In a motor's holding brake, a turning disc is squeezed between two flat steel plates, and this part gives it both friction surfaces. It is carried by a steel disc 84.4 mm across and 2 mm thick, which has twelve 2.2 mm holes on a 76 mm circle.

The springs press with 720 N, and the brake must hold 20 N m at anything from 0 to 130 °C. With the brake open, the plates stand 5.2 mm apart, of which 0.2 mm is the stroke. One plate's bore is 54 mm, and three fixed posts begin 44 mm from the axis. The disc turns at up to 3000 rpm when free, and is not used for stopping. 30,000 a year are wanted.

Holding 20 N m with 720 N on two faces calls for a large radius and steady friction. I specify a phenolic friction compound with a static friction of at least 0.40 over the whole temperature range. The ring runs from 73 to 87 mm diameter, a mean radius of 40 mm, so it holds 720 × 0.40 × 2 × 0.040 = 23 N m. Its edge clears the posts by 0.5 mm. The pressure is only 720 / 1,759 mm² = 0.41 MPa.

The compound is hot-pressed round the carrier in one piece. It wraps the rim by 1.3 mm and fills the twelve holes, so both faces are keyed together and do not hang on a glue line.

Each face stands 1.5 mm above the steel, 5.0 mm in all. Both are turned after pressing, because this thickness decides the 0.2 mm stroke.

CAD program (CadQuery, mm):

```python
"""Lining. Both friction faces in one, pressed round the carrier's rim and through its holes."""

import cadquery as cq

CARRIER_D, CARRIER_T, LINING_T, LINING_D, LINING_BORE = 84.4, 2, 1.5, 87, 73
ANCHORS, ANCHOR_PCD, ANCHOR_D = 12, 76, 2.2  # holes that key the lining to its carrier
DISC_T = CARRIER_T + 2 * LINING_T


def make_disc_carrier():
    return (
        cq.Workplane("XY")
        .circle(CARRIER_D / 2)
        .extrude(CARRIER_T)
        .faces(">Z")
        .workplane()
        .polarArray(ANCHOR_PCD / 2, 0, 360, ANCHORS)
        .hole(ANCHOR_D)
    )


stock = 0

result = (
    cq.Workplane("XY")
    .workplane(offset=-LINING_T - stock)
    .circle(LINING_D / 2)
    .circle(LINING_BORE / 2)
    .extrude(DISC_T + 2 * stock)
    .cut(make_disc_carrier())
)
```
